Pallets are pushed against a steel rail, which is bolted to a short channel sticking out from a machine's base. The channel's outer end is open, and its front leg could fold when the rail levers against it. Design the piece that closes this end.

- Channel: mild steel, open side down, 92 wide and 44 high outside, 6 thick, inside bend radius 8.
- The piece sits inside the channel, flush with its end, and stays there for good.
- Nothing may hang below the legs.
- Load: 1 kN at the rail's tip, 457 beyond the channel's end. The inner bolt is 185 inside that end, so the rail can press on the front leg with 1 × 642 / 185 = 3.5 kN.
- Indoors, with the odd splash.
- Quantity: 600 a year.

The plate has to act as a strut between the two legs, so it fills the channel's inside: 80 wide and 38 high, ending level with the legs' lower edges.

It is laser cut from 6 mm S235 and welded in; having the channel's thickness suits the weld. Beside the leg its straight edge is 30 high, so 3.5 kN gives 3,500 / (30 × 6) = 19 MPa. Strength is no concern.

The two upper corners would foul the channel's bends. I cut them off at 45° by 8 mm rather than rounding them to match. The straight cut stays clear of the 8 mm radius, with a gap of about 2.3 mm in the middle that the weld fills. The width has no play, so a tight channel must be sprung open a little.

The model, in CadQuery:

```python
"""Outrigger end. Closes the channel, and backs the leg that the rail bears on."""

import cadquery as cq

DECK_REAR = -680
RAIL_FACE = -582  # a pallet lies against its face, and nothing stands before that
RAIL_T = 6
OUTRIGGER_HIGH = 44
OUTRIGGER_T = 6
OUTRIGGER_RADIUS = 8
OUTRIGGER_FRONT = RAIL_FACE - RAIL_T
OUTRIGGER_WIDE = OUTRIGGER_FRONT - DECK_REAR

wide = OUTRIGGER_WIDE - 2 * OUTRIGGER_T
high = OUTRIGGER_HIGH - OUTRIGGER_T

plate = (
    cq.Workplane("XY")
    .center(0, -high / 2)
    .box(wide, high, OUTRIGGER_T)
    .edges("|Z and >Y")
    .chamfer(OUTRIGGER_RADIUS)
)

result = plate
```
